Magnifying glasses of 75 g rest on the nose through this piece. It is wiped many times a day. 30,000 are needed a year. x is from the middle, y back from a plane about 0.5 mm before the flat of the frame's face, z up.

- It goes on the frame's nose arch from below. The arch is about 5 mm deep and passes through x 0, z 26.7; x 3.6, z 25.8; x 5.7, z 22.4; and x 7.2, z 15.6, though the frame itself ends at z 18.5.
- The arch has a notch of R1 in each side, at x 5.7, z 21.3.
- Above the arch the frame has a T-shaped pocket with its floor at y 2.1. The head is 6.2 × 2.2 mm, centred at z 29.7, and the neck is 3.2 mm wide.
- A bracket, fitted later, closes the pocket at y 0.4, down to z 27.3.
- A pull of 5 N must not free the piece.

Skin contact and a push-on fit both ask for rubber, so it is moulded in TPU. One saddle across the nose spreads the load better than two small pads, and is one piece to fit.

Its wall is 2.4 mm round the arch, and 1.8 to 2 mm in the slanting wings. About half lies under the arch and half laps it, behind and, between z 17 and 25, also in front. That makes a channel which is pushed up over the rim, and beads in it spring into the two notches. Behind y 6 the wings flare outward to follow the nose, and their edge is stepped down by about 0.5 mm to a softer rim.

The beads only locate the legs; a wipe could pull them out. What holds is a T-shaped tongue on the crown, 1.4 mm thick. It bends forward on the way up and springs into the pocket, which the bracket then shuts. The 6 mm head can't pass the 3.2 mm neck. In the tongue's own 3 mm neck, 5 N gives 5/(3 × 1.4) = 1.2 MPa.

CAD program (CadQuery, mm):

```python
"""Nose pad."""

import math
import cadquery as cq

DRAFT = 0.6
SLOPE = math.tan(math.radians(DRAFT))
FRONT_ROWS = [
    (0, 0, 0, 5, 38.1, 37.3, 23.3, 18.5, 0, 0.2, 0),
    (7.8, 0.5, 5, 5.2, 38.7, 37.5, 23.3, 18.5, 0, 0.2, 0),
    (15.6, 2.2, 10, 5.2, 40.2, 38.8, 23.3, 18.5, 0, 0.2, 0),
    (30.9, 6.4, 20, 5.4, 42.6, 40.8, 23.3, 18.5, 0, 0.2, 0.3),
    (45.2, 13.1, 30, 5.4, 42.6, 40.6, 23.3, 18, 0, 0.2, 0.6),
    (58.1, 22.2, 40, 5.8, 40.9, 38.2, 22.4, 17.7, 0, 0.2, 1.2),
    (66.2, 29.2, 48, 6.4, 39.1, 35.6, 21.4, 17.4, 0, 0.2, 1.8),
    (68.6, 32.3, 58, 6.2, 38.2, 34.8, 21.4, 17.7, 0.3, 1.2, 2),
    (71.5, 41.3, 76, 5.6, 36.7, 33.5, 22.8, 19.1, 0.7, 2.6, 1.6),
    (73.9, 50.5, 90, 6, 35.4, 32.5, 24.8, 20, 1.2, 3.8, 0.8)]
EDGE_R = 0.8
SEAT_Y = 0.4
NOSE = [(0, 26.7), (3.6, 25.8), (5.7, 22.4), (7.2, 15.6)]
NOTCH_AT, NOTCH_R = (5.7, 21.3), 1  # notch in each side of the nose arch that the saddle snaps into
SADDLE_FRONT_Y, SADDLE_BEND_Y, SADDLE_REAR_Y, SADDLE_WALL = -0.8, 6, 18, 2.4
SADDLE_FRONT = [(0, 27.9), (4.6, 26.5), (7, 22), (9, 10.5)]
SADDLE_REAR = [(0, 29), (8.5, 27), (15.5, 21.5), (19.5, 10.5)]
SADDLE_SIDE = [(8.5, 30), (11, 26), (15, 21.5), (16, 16.5), (12.5, 12.5), (6.5, 12.5)]
RIM_W, RIM_STEP = 1.5, 0.6  # the wings' edge is stepped down to a softer rim
SADDLE_LIP = (17, 25)  # heights between which its lip lies before the front
TONGUE_Y, TONGUE_T, TONGUE_W, TONGUE_PLAY = 0.6, 1.4, 3, 0.1  # T-shaped tongue on its crown, keyed into the front behind the bracket
TEE_Z, TEE_W, TEE_H, TEE_R = 29.7, 6, 2, 0.5  # the tongue's head
FIX_Z = 33.9


def flow(rows, count):
    """Rows at even steps along smooth curves that pass through the given ones without overshoot."""
    steps = [math.dist(a[:2], b[:2]) for a, b in zip(rows, rows[1:])]
    run = [0]
    for step in steps:
        run.append(run[-1] + step)
    rates = [[(v - u) / h for u, v in zip(a, b)] for a, b, h in zip(rows, rows[1:], steps)]
    slopes = [rates[0], *([2 * p * q / (p + q) if p * q > 0 else 0 for p, q in zip(a, b)] for a, b in zip(rates, rates[1:])), rates[-1]]
    for i in range(count):
        s = run[-1] * i / (count - 1)
        k = min(sum(r <= s for r in run), len(steps)) - 1
        h, t = steps[k], (s - run[k]) / steps[k]
        yield [a + (b - a) * t * t * (3 - 2 * t) + h * t * (1 - t) * (p * (1 - t) - q * t) for a, b, p, q in zip(rows[k], rows[k + 1], slopes[k], slopes[k + 1])]


def section(x, y, heading, corners, radius=EDGE_R):
    """An upright section with rounded corners, each given as (inward from x, y; height)."""
    turn = math.radians(heading)
    points = [cq.Vector(x - u * math.sin(turn), y + u * math.cos(turn), z) for u, z in corners]
    toward = lambda a, b: a + (b - a) * min(radius / (b - a).Length, 0.4)
    bends = [(toward(b, a), b, toward(b, c)) for a, b, c in zip(points[-1:] + points, points, points[1:] + points)]
    return cq.Wire.assembleEdges([edge for a, b in zip(bends, bends[1:] + bends) for edge in (cq.Edge.makeBezier(list(a)), cq.Edge.makeLine(a[2], b[0]))])


def facets(width, ridge, crease, knee, low, lean, bevel, tuck=0):
    """Corners of the front's section."""
    return [(width, ridge), (0, crease), (lean, knee), (bevel, low), (width - tuck, low)]


def across(y):
    """A workplane for sketches in x and z."""
    return cq.Workplane("XZ", origin=(0, y, 0))


def outline(plane, *runs):
    """A wire of a curve through each run of points, and straight lines between the runs."""
    wire = plane.moveTo(*runs[0][0])
    for i, run in enumerate(runs):
        if i > 0:
            wire = wire.lineTo(*run[0])
        if len(run) > 1:
            wire = wire.spline(run[1:], includeCurrent=True)
    return wire.close()


def arch(half):
    """Points of a symmetric arch from those of its right half."""
    return [(-x, z) for x, z in half[:0:-1]] + half


def tongue(play=0):
    """The nose saddle's tongue, or with play its pocket in the bracket's seat."""
    y = TONGUE_Y + TONGUE_T + play
    depth = TONGUE_T + (TONGUE_Y if play else 0)
    head = (
        across(y)
        .center(0, TEE_Z)
        .rect(TEE_W + 2 * play, TEE_H + 2 * play)
        .extrude(depth)
        .edges("|Y")
        .fillet(TEE_R + play)
    )
    stem = (
        across(y)
        .center(0, (TEE_Z + NOSE[1][1]) / 2)
        .rect(TONGUE_W + 2 * play, TEE_Z - NOSE[1][1])
        .extrude(depth)
    )
    return head.union(stem)


def make_front():
    """The front's body with its nose arch, as far as the nose pad touches it."""
    sections = [section(x, y, heading, facets(*rest)) for x, y, heading, *rest in flow(FRONT_ROWS, 36)]
    nose = outline(across(0), arch(NOSE)).extrude(12, both=True)
    notch = across(0).center(*NOTCH_AT).circle(NOTCH_R).extrude(12, both=True)
    # flat seat for the bracket
    seat = (
        cq.Workplane(cq.Plane((0, SEAT_Y, FIX_Z), (1, 0, 0), (0, -1, -SLOPE)))
        .rect(40, 100)
        .extrude(2)
    )
    return (
        cq.Workplane(obj=cq.Solid.makeLoft(sections))
        .cut(nose.union(notch))
        .cut(tongue(TONGUE_PLAY))
        .cut(seat)
        .mirror("YZ", union=True)
    )


def saddle_arch(inset):
    """The room under the saddle's outer face, or under a face that lies further in."""
    wires = [
        outline(across(y), arch([(x - inset * share, z - inset * math.sqrt(1 - share**2)) for (x, z), share in zip(half, (0, 0.6, 0.95, 1))])).val()
        for y, half in ((SADDLE_FRONT_Y - 1, SADDLE_FRONT), (SADDLE_BEND_Y, SADDLE_FRONT), (SADDLE_REAR_Y, SADDLE_REAR))
    ]
    return cq.Workplane(obj=cq.Solid.makeLoft(wires, True))


def make_nose_pad():
    """Pushed up on to the nose arch, which lies in its channel; its legs spring out into the arch's notches.
    Its tongue is bent forward on the way and springs into its pocket, where the bracket shuts it in."""
    low, high = SADDLE_LIP
    side = outline(
        cq.Workplane("YZ"),
        SADDLE_SIDE,
        [(3, low)],
        [(SADDLE_FRONT_Y, low)],
        [(SADDLE_FRONT_Y, high)],
        [(TONGUE_Y, high)],
        [(TONGUE_Y, SADDLE_SIDE[0][1])],
    ).extrude(30, both=True)
    rim = outline(
        cq.Workplane("YZ"),
        [(y - RIM_W, z) for y, z in SADDLE_SIDE[:-2]],
        [(SADDLE_SIDE[-2][0] - RIM_W / 2, SADDLE_SIDE[-2][1] - 1)],
        [(SADDLE_REAR_Y, SADDLE_SIDE[-2][1] - 1)],
        [(SADDLE_REAR_Y, SADDLE_SIDE[0][1])],
    ).extrude(30, both=True)
    return (
        saddle_arch(0)
        .cut(saddle_arch(SADDLE_WALL))
        .intersect(side)
        .cut(rim.cut(saddle_arch(RIM_STEP)))
        .cut(make_front())
        .union(tongue())
    )


result = make_nose_pad()
```
